The return stroke of a small air cylinder ends when its moving plate meets a stop that the user can set. This part carries the stop's soft bumper. Distances run forward from the cylinder's front face.

1. The cylinder offers an M4 x 0.7 thread, 12.5 mm deep.
2. A 7 mm hexagon locknut, 3.2 mm thick, jams on the front face.
3. The bumper's seat is at 7 mm for the full stroke, and must move out by 5 mm with at least one thread diameter engaged.
4. The bumper is 5.5 mm across. Its stem is 3.9 mm, 1.6 mm long, with a barb of 4.6 mm lying 0.7 mm below the seat; it must snap in and stay.
5. The stop takes 70 N at each return.
6. It must turn with an ordinary spanner and resist rust. 20,000 a year.

A headed screw with a hollow in its head suits cold heading, and the thread is rolled. C10C steel forms easily, and nickel plating keeps off rust. At 70 N the M4 section, 8.8 mm², sees only 8 MPa, so plain steel is enough.

The head is a 7 mm hexagon, the same spanner size as the locknut, and 3 mm high. With its top at 7 mm, 0.8 mm stays free between head and nut, so the bolt can also go slightly further in.

The shank is 14.5 mm long and reaches 10.5 mm into the cylinder. Moved out by 5 mm, it still has 5.5 mm inside, about 4.7 mm of it full thread.

The recess is 4 mm wide and 1.8 mm deep. The header can't form an undercut, so a lathe then cuts one, 4.8 mm across and 0.8 mm wide, starting 0.7 mm down, where the barb springs out.

The part in CadQuery (millimetres):

```python
"""Adjusting bolt. Origin under the head; the shank points to -z."""

from math import cos, radians, tan
import cadquery as cq

SINK = 0.4
BOLT_M = 4
HEX_AF = 7
HEAD_H = 3
BOLT_L = 14.5
RECESS_D, RECESS_DEPTH, CATCH_D, CATCH_AT, CATCH_W = 4, 1.8, 4.8, 0.7, 0.8  # undercut recess in the bolt's head


def hexagon_blank(height):
    """A double cone, widest at mid-height; it chamfers a hexagon's corners at both ends, down to its flats."""
    flat = HEX_AF / 2
    rim = flat + height / 2 / tan(radians(30))
    return (
        cq.Workplane("XZ")
        .polyline([(0, 0), (flat, 0), (rim, height / 2), (flat, height), (0, height)])
        .close()
        .revolve(360, (0, 0, 0), (0, 1, 0))
    )


def hexagon(height):
    corners = HEX_AF / cos(radians(30))
    return cq.Workplane("XY").polygon(6, corners).extrude(height).intersect(hexagon_blank(height))


catch = (
    cq.Workplane("XY", origin=(0, 0, HEAD_H - CATCH_AT - CATCH_W))
    .circle(CATCH_D / 2)
    .extrude(CATCH_W)
)

bolt = (
    cq.Workplane("XY")
    .circle(BOLT_M / 2)
    .extrude(-BOLT_L)
    .faces("<Z")
    .chamfer(SINK)
    .union(hexagon(HEAD_H))
    .faces(">Z")
    .workplane()
    .hole(RECESS_D, RECESS_DEPTH)
    .cut(catch)
)

result = bolt
```
